Two rollers on a sliding sleeve turn the shaft of a pneumatic swivel drive by running in its two helical grooves. Each groove is 7 mm wide along the shaft and has a lead of 20 mm; its floor is 10 mm and its crest 16 mm in diameter. The roller stands radially, between 5.15 and 8.15 mm from the shaft's axis, with the sleeve's wall at 8.2 mm. It turns on a wrapped plain bush, 4.5 mm outside and 3 mm long. The flank presses on it with 196 N at 8 bar, first on one side and then on the other, so play in the groove must stay small. Production is 800 drives a year, or 1,600 rollers.

A helical flank is steeper near the axis: with a lead of 20 mm it leans 32° at the roller's inner end and 21° at its outer end. A plain cylinder would touch it at one end only. I therefore taper the tread to follow the flank, from 5.9 mm across inside to 6.4 mm outside, with 0.04 mm of play to each flank along the shaft.

A crown takes another 0.008 mm off the radius at both ends, so that the roller bears at its middle and not on its edges.

The bore is 4.5 H7 and no tighter: a wrapped bush is made oversize to hold in such a bore, and its walls are up to 0.75 mm thick. A bore of 4.48 mm could close it to 2.98 mm, so that it would bind on its 2.99 mm pin; in 4.5 H7 it stays open to at least 3 mm. That is still a press fit on the bush, and leaves 0.7 mm of wall near the small end, behind the bore's lead-in. The contact is narrow and hard-pressed, so I use 100Cr6, hardened through. The roller is turned, then ground in the bore and on the ends, and on the tread with a dressed wheel.

The part in build123d (millimetres):

```python
"""Follower roller. Tapered to the twist of the groove's flanks, and crowned, so that it bears at its middle."""

import math
from build123d import *

PLAY = 0.04  # to each flank, along the shaft; it comes off the roller
DRILL_POINT = 140
SWIVEL_ANGLE, SWIVEL_STROKE = 180, 10
CAM_LEAD = SWIVEL_STROKE * 360 / SWIVEL_ANGLE
CAM_ROOT = 10
CAM_GROOVE_W = 7
FOLLOWER_X = CAM_ROOT / 2 + 0.1
CROWN = 0.008
FOLLOWER_BUSH = (4.5, 3, 3)  # wrapped bush, lined with PTFE
FINGER_X = 42
AXIS_HEIGHT = FINGER_X


def facing(x, y, z, way):
    """A place on a face whose outward normal is way; its local Y runs up a side face."""
    across = {"+X": (0, 1, 0), "-X": (0, -1, 0), "+Y": (-1, 0, 0), "-Y": (1, 0, 0), "+Z": (1, 0, 0), "-Z": (1, 0, 0)}[way]
    normal = tuple(int(way[0] + "1") * (axis == way[1]) for axis in "XYZ")
    return Plane((x, y, z), x_dir=across, z_dir=normal).location


def chamfered(profile):
    """The corners (diameter, z) of a turned profile; a third number chamfers that corner."""
    corners = []
    for k, (d, z, *edge) in enumerate(profile):
        if not edge:
            corners.append((d, z))
            continue
        for other in (profile[k - 1], profile[(k + 1) % len(profile)]):
            part = edge[0] / math.hypot((other[0] - d) / 2, other[1] - z)
            corners.append((d + (other[0] - d) * part, z + (other[1] - z) * part))
    return corners


def section(profile):
    """The half section of a turned profile."""
    return Face(Wire.make_polygon([(d / 2, 0, z) for d, z in chamfered(profile)]))


def drill(*steps, lead=0, point=True):
    """Cuts a stepped hole into the face at each location: (diameter, depth) of each step."""
    profile, top = [(0, 0)], 0
    if lead:
        profile, top = profile + [(steps[0][0] + 2 * lead, 0)], lead
    for d, depth in steps:
        profile += [(d, -top), (d, -depth)]
        top = depth
    tip = point * steps[-1][0] / 2 / math.tan(math.radians(DRILL_POINT / 2))
    BasePartObject(Solid.revolve(section(profile + [(0, -top - tip)]), 360, Axis.Z), mode=Mode.SUBTRACT)


FOLLOWER_BORE, FOLLOWER_W, FOLLOWER_LEAD = FOLLOWER_BUSH[0], FOLLOWER_BUSH[2], 0.15  # the bore is H7; the bush is made oversize to hold in it


def tread_radius(z):
    """A follower roller's radius at z from its inner end: that which lies on the groove's flank, steeper near the axis, less the crown."""
    x, rise, aside = FOLLOWER_X + 0.05 + z, CAM_LEAD / (2 * math.pi), 0
    for _ in range(10):
        lean = math.atan(rise * x / (x**2 + aside**2))
        radius = (CAM_GROOVE_W / 2 - PLAY - rise * math.atan(aside / x)) / math.cos(lean)
        aside = radius * math.sin(lean)
    return radius - CROWN * (2 * z / FOLLOWER_W - 1) ** 2


FOLLOWER_TREAD = [(tread_radius(FOLLOWER_W * k / 6), FOLLOWER_W * k / 6) for k in range(7)]


def point(z, x=0, y=0):
    return [-z, y, x + AXIS_HEIGHT]


with BuildPart() as roller:
    with BuildSketch(Plane.XZ):
        with BuildLine():
            Spline(*FOLLOWER_TREAD)
            Polyline(FOLLOWER_TREAD[-1], (0, FOLLOWER_W), (0, 0), FOLLOWER_TREAD[0])
        make_face()
    revolve(axis=Axis.Z)
    with Locations(facing(0, 0, 0, "-Z")):
        drill((FOLLOWER_BORE, FOLLOWER_W), lead=FOLLOWER_LEAD, point=False)

result = roller.part
```
